Sixty machines a year each need one stop for the spring of a small friction brake on a tape spindle. The stop sits on the spindle's end, which is 10 mm in diameter with a flat 4.5 mm from the axis; the flat runs 29.5 mm in from the shaft's end. The spring, 11.5 mm inside and 13.5 mm outside, has to be held 8 mm from the shaft's end and pushes outward with about 20 N. The stop turns with the shaft. It must come off for a new friction ring, and it should be possible to move it along the shaft to set the drag.

A groove and clip would hold the spring but fix its force for good. A plain ring with a set screw on the shaft's flat can be slid and locked anywhere, so I choose that, bored from 303 bright bar.

The bore is 10 mm. Width is 8 mm, which puts the spring's seat in the right place with the outer face flush with the shaft's end, and leaves 2 mm of metal on each side of an M4 thread. The outside is 22 mm for the screw's sake: an M4 × 6 standing on the flat reaches 4.5 + 6 = 10.5 mm from the axis, so it stays 0.5 mm below the rim and catches nothing.

The end face runs from about 11 to 21 mm in diameter and carries the whole spring wire. One radial hole is enough for 20 N. The round edges of both end faces have 0.4 mm chamfers.

CAD program (build123d, mm):

```python
"""Brake collar."""

import math
from build123d import *

RIGHT = (1, 0, 0)
LEFT = (-1, 0, 0)
BACK = (0, 1, 0)
ORIGIN = (0, 0, 0)
STUB_D = 10


def aim(at, way, x=None):
    """The place at a point whose z points along way, and whose x points along x."""
    return Plane(origin=at, x_dir=x or (BACK if way in (RIGHT, LEFT) else RIGHT), z_dir=way).location


CUT = Mode.SUBTRACT
FROM_BASE = (Align.CENTER, Align.CENTER, Align.MIN)


def span(size, middle=0):
    return (middle - size / 2, middle + size / 2)


def rect(u, v, r=0):
    return [(u[0], v[0], r), (u[1], v[0], r), (u[1], v[1], r), (u[0], v[1], r)]


def outline(points):
    """A face through the corners (u, v) or (u, v, radius)."""
    spots, runs = [Vector(*p[:2]) for p in points], []
    for k, (p, here) in enumerate(zip(points, spots)):
        back, on = (spots[k - 1] - here).normalized(), (spots[(k + 1) % len(spots)] - here).normalized()
        r, half = p[2] if len(p) > 2 else 0, math.radians(back.get_angle(on)) / 2
        runs.append([here + back * (r / math.tan(half)), here + (back + on).normalized() * (r / math.sin(half) - r), here + on * (r / math.tan(half))] if r else [here])
    edges = []
    for run, after in zip(runs, runs[1:] + runs[:1]):
        edges += [Edge.make_three_point_arc(*run)] if len(run) > 1 else []
        edges += [Edge.make_line(run[-1], after[0])] if (run[-1] - after[0]).length > 1e-6 else []
    return Face(Wire(edges))


def turned(points, mode=Mode.ADD):
    """Revolves an outline (radius, z) about z."""
    revolve(Plane.XZ * outline(points), Axis.Z, mode=mode)


def ring(bore, d, z, mode=Mode.ADD):
    turned(rect((bore / 2, d / 2), z), mode)


def boss(spots, way, d, length, mode=Mode.ADD):
    with Locations(*[aim(p, way) for p in spots]):
        Cylinder(d / 2, length, align=FROM_BASE, mode=mode)


def drill(spots, way, d, depth):
    boss(spots, way, d, depth, CUT)


bore = STUB_D
d = 22

with BuildPart() as collar:
    ring(bore, d, span(8))
    chamfer(collar.edges().filter_by(GeomType.CIRCLE), 0.4)
    drill([ORIGIN], RIGHT, 4, d)

result = collar.part
```
